Close the rear end of a gripper's motor tube, for use in sea water at 1.5 MPa. The cap comes off whenever the motor is plugged in or changed.

The tube's end face is the datum. The tube is 23 mm outside. Its mouth is 20.4 mm across for 6.5 mm, then narrows to a 19.5 mm seal land that ends 14.5 mm in. Three 3.2 mm holes, 120° apart, lie 4 mm in. Any seal has to get past them unharmed. The motor's plug and folded lead start 15 mm in.

A two-core cable enters on the axis from behind. Its moulded fitting has an M8 x 1 thread 9 mm long and a 14 mm hexagon, and seals with an 8 x 2 mm O-ring under its face. The cable gets tugged now and then. One per vehicle, 200 a year.

The cap is a round plug with one seal inside the tube and one under the cable fitting. It is turned from 6061-T6 and anodised.

A 20.3 mm pilot centres it in the mouth, and a 19.4 mm spigot follows to 14 mm, short of the motor's plug. A 17x1.5 O-ring lies in the spigot. It stands 20.2 mm across, so it slips through the 20.4 mm mouth past the screw holes, and is squeezed by 23% in the land.

The sea pushes the cap onto the tube's end with (π/4) x 19.5² x 1.5 = 450 N, so the three M3 screws only resist tugs on the cable. Their holes are blind and lie on the wet side of the seal.

Behind the tube the body is 12 mm long, tapering to a 17 mm face that carries the hexagon. A recess 1.55 mm deep holds the fitting's O-ring. Beyond the M8 thread, a 4 mm bore passes the two cores.

The model, in build123d:

```python
"""Gripper cap. Takes the lead's M8 x 1 penetrator and its O-ring. The tube's end face is at Z = 20, and the tube lies toward +Z"""

from math import copysign, cos, radians, sin, sqrt
from build123d import *

SQUEEZED = 1.55
GRIP_D = 23
GRIP_AFT = 20
GRIP_SCREW_IN = 4
GRIP_MOUTH_D, GRIP_MOUTH_L, GRIP_TAP_L = 20.4, 6.5, 4.7  # the O-rings pass the screw holes untouched
GRIP_DRILL_L = GRIP_TAP_L + 0.9  # leaves 1.8 mm between the drill's point and the 4 mm bore
GRIP_SEAL_D = 19.5
GRIP_SCREW_ANGLES, GRIP_PILOT_R = (90, 210, 330), GRIP_MOUTH_D / 2 - 0.05
CAP_X = GRIP_AFT - 12
THIN_SQUEEZED = 1.15
CAP_GROOVE = (GRIP_SEAL_D - 2 * THIN_SQUEEZED, GRIP_AFT + 9.5, GRIP_AFT + 11.6)


def polar(r, angle):
    return r * cos(radians(angle)), r * sin(radians(angle))


def outline(*points):
    """A closed face through (x, y) points; (x, y, radius) is reached by an arc, clockwise if the radius is positive."""
    edges = []
    for a, b in zip(points, points[1:] + points[:1]):
        p, q = Vector(*a[:2]), Vector(*b[:2])
        if len(b) == 3:
            bulge = copysign(abs(b[2]) - sqrt(b[2] ** 2 - (q - p).length ** 2 / 4), b[2])
            edges.append(Edge.make_three_point_arc(p, (p + q) / 2 + Vector(0, 0, 1).cross(q - p).normalized() * bulge, q))
        else:
            edges.append(Edge.make_line(p, q))
    return Face(Wire(edges))


def half_section(*points):
    """The (radius, z) outline of a turned piece."""
    return Plane.XZ * outline(*points)


def groove(r, sizes, beyond=None):
    """From radius r down into a groove, and up again to the same radius or another."""
    floor, start, end = sizes
    return (r, start), (floor / 2, start), (floor / 2, end), (beyond or r, end)


def radial_planes(x, r, angles=GRIP_SCREW_ANGLES):
    return [Plane((*polar(r, a), x), z_dir=(*polar(1, a), 0)) for a in angles]


r, pilot, spigot, x, seat = GRIP_D / 2, GRIP_PILOT_R, GRIP_SEAL_D / 2 - 0.05, GRIP_AFT, CAP_X + SQUEEZED
with BuildPart() as cap:
    revolve(half_section((6.6, CAP_X), (8.5, CAP_X), (r, x - 4), (r, x), (pilot, x), (pilot, x + GRIP_MOUTH_L - 0.2), (spigot, x + GRIP_MOUTH_L + 0.8),
                         *groove(spigot, CAP_GROOVE), (spigot, x + 13), (spigot - 0.5, x + 14),
                         (2, x + 14), (2, x + 1), (3.5, x + 1), (3.5, x - 1), (4, x - 1), (4, seat), (6.6, seat)), Axis.Z)
    with Locations(*radial_planes(x + GRIP_SCREW_IN, GRIP_PILOT_R)):
        Cylinder(1.5, 2 * GRIP_TAP_L, mode=Mode.SUBTRACT)
        Cylinder(1.25, 2 * GRIP_DRILL_L, mode=Mode.SUBTRACT)

result = cap.part
```
